Design the hub that carries a robot's tyre. Take the wheel's mid plane as zero, with plus toward the gear case.

The axle ends in a hexagon 8.0 mm across flats at +7.6, which tapers by 0.7° a side to 7.83 mm at its end, at +0.7. At +7.6 it meets a ball bearing whose inner ring is 12.9 mm across. The bearing's housing is 22.4 mm across and reaches in to +6.3, with a 16 mm opening round the axle. The case wall is at +11.5. A 2.9 × 9.5 mm screw enters the axle's end from outside.

The tyre is 70 mm over its treads and 20 mm wide, in soft TPU, and needs 5 to 7 mm of depth. It must not creep round or walk off sideways.

Each wheel carries 26 N and up to 0.9 N m. Hard floors, rugs, grit, damp. We need 400,000 a year.

The bearing housing pokes into the wheel, so the hub is a cup: a 20 mm wide rim with a 2 mm web near its middle. The web's inner face is at +0.6, which leaves 5.7 mm to the housing.

A boss 12.6 mm across passes through the 16 mm opening and ends at +7.6. It is smaller than the inner ring's 12.9 mm, so it clamps that ring and never rubs on the outer one. Its hexagon socket is 8.06 mm across flats at the mouth and 7 mm deep. It narrows by the axle's own 0.7° a side, to 7.89 mm at the floor, so the play stays 0.06 mm all the way in. The screw passes through a 3.2 mm hole and pulls the boss against the ring; the axle's end stops 0.1 mm short of the web.

ABS is stiff enough for 26 N. Six ribs 1.4 mm thick on the outer side tie web to rim.

The rim is 58 mm across, which leaves 6 mm for the tyre. The TPU is moulded straight onto it. A ridge 1 mm high round the middle keeps the tyre from walking off, and it also carries the mould's parting line and gate, out of sight.

The part in CadQuery (millimetres):

```python
"""Wheel hub."""

from math import cos, pi, radians, tan
import cadquery as cq

DRAFT = 0.7
SLOPE = tan(radians(DRAFT))
WALL = 2
LARGE_CLEAR = 3.2

TRACK = 235
WHEEL_W = 20
HUB_R = 29
ARM_X = 130.6
WHEEL_Z = TRACK / 2 - ARM_X


def make_wheel_hub():
    """Its mid plane is z = 0; the socket faces the gear case."""
    half, web, socket = WHEEL_W / 2, -12.5 - WHEEL_Z, -5.5 - WHEEL_Z
    hub = (
        cq.Workplane("XZ")
        .polyline([
            (0, web), (HUB_R - 2, web), (HUB_R - 1.85, half), (HUB_R - 0.15, half),
            (HUB_R, 1), (HUB_R + 1, 0.8), (HUB_R + 1, -0.8), (HUB_R, -1),
            (HUB_R - 0.15, -half), (HUB_R - 1.85, -half), (HUB_R - 2, web - WALL), (0, web - WALL),
        ])
        .close()
        .revolve(360, (0, 0, 0), (0, 1, 0))
    )
    boss = (
        cq.Workplane("XY", origin=(0, 0, web))
        .circle(6.3 + (socket - web) * SLOPE)
        .extrude(socket - web, taper=DRAFT)
    )
    rib_start, rib_end = 7, HUB_R - 1.2
    ribs = (
        cq.Workplane("XY", origin=(0, 0, web - WALL))
        .polarArray((rib_start + rib_end) / 2, 0, 360, 6)
        .rect(rib_end - rib_start, 1.4)
        .extrude(1 - half - (web - WALL), taper=DRAFT)
    )
    hexagon = (
        cq.Workplane("XY", origin=(0, 0, socket))
        .polygon(6, 8.06 / cos(pi / 6))
        .extrude(web - socket, taper=DRAFT)
    )
    bore = cq.Workplane("XY", origin=(0, 0, web - WALL)).circle(LARGE_CLEAR / 2).extrude(WALL)
    return hub.union(boss).union(ribs).cut(hexagon).cut(bore)


result = make_wheel_hub()
```
